A bait boat's battery rests on an equipment shelf. Near each end of the battery a support must carry the shelf on the hull's curved bottom, and also locate the tray that holds the battery. 300 a year.

Measured outward from the boat's centreline, and down from the shelf's underside:
- The ABS hull's bottom lies 11.45 mm down at 50 mm out, 7.8 at 68 and 5.1 at 86.
- The ABS shelf is 3 mm thick, with a slot 10.3 x 3.3 mm centred 55 mm out, its long side athwartships.
- A tray, glued to the shelf, holds each end of the battery. The port one has a pocket over that slot, 2.4 mm deep. The starboard one ends 53 mm out, so it has only a notch of that depth over the slot's inner 3 mm, open outboard.
- Load: 54 N downward in a knock, at the more heavily loaded end.
- Bilge water is possible.
- The same piece must serve port and starboard.

A flat plate standing on edge does the whole job, and turned round it fits the other side. I cut it by laser from 3 mm ABS, which fits the 3.3 mm slot and glues to shelf and hull with the same adhesive.

The foot follows an arc through the three given points, so it bears along its full 36 mm. At 54 N that is 54 / (36 x 3) = 0.5 MPa on the hull, little enough for a thin formed bottom.

A tab 10 mm wide and 5 mm high rises through the shelf. It stands 2 mm proud and enters the tray's pocket or notch with 0.4 mm to spare above, so the tray sits on the shelf and not on the tab. At starboard only the tab's inner 3 mm enter the notch. They place the tray fore and aft and stop it from moving outboard, but not inboard, so glue that tray pushed outboard against the tab, with the battery in both trays to keep it square. The tab's top corners are chamfered by 1 mm to find the slot.

The part in OpenSCAD (millimetres):

```openscad
// Frame, drawn flat: x is outward from the boat's centreline, y is up, and the shelf's underside lies at y = 92.

$fn = 96;

SHELF_Z = 92;
SHELF_T = 3;
FRAME_FOOT = [[50, 80.55], [68, 84.2], [86, 86.9]];
FRAME_TAB = [10, 5];
TAB_CHAMFER = 1;

inner = FRAME_FOOT[0];
middle = FRAME_FOOT[1];
outer = FRAME_FOOT[2];

// Centre of the circle through three points
function arc_centre(a, b, c) =
    let (u = b - a, v = c - a, d = 2 * (u.x * v.y - u.y * v.x))
    a + [v.y * (u * u) - u.y * (v * v), u.x * (v * v) - v.x * (u * u)] / d;

// Points from a to c on the arc through b, which runs over the top of its circle
function three_point_arc(a, b, c, steps = $fn) =
    let (
        m = arc_centre(a, b, c),
        r = norm(a - m),
        start = atan2(a.y - m.y, a.x - m.x),
        end = atan2(c.y - m.y, c.x - m.x)
    )
    concat(
        [a],
        [for (i = [1 : steps - 1])
            let (t = start + (end - start) * i / steps)
            m + r * [cos(t), sin(t)]],
        [c]
    );

module outline() {
    tab_end = inner.x + FRAME_TAB.x;
    tab_top = SHELF_Z + FRAME_TAB.y;

    polygon(concat(
        three_point_arc(inner, middle, outer),
        [
            [outer.x, SHELF_Z],
            [tab_end, SHELF_Z],
            [tab_end, tab_top - TAB_CHAMFER],
            [tab_end - TAB_CHAMFER, tab_top],
            [inner.x + TAB_CHAMFER, tab_top],
            [inner.x, tab_top - TAB_CHAMFER]
        ]
    ));
}

module frame() {
    linear_extrude(height = SHELF_T, center = true)
        outline();
}

frame();
```
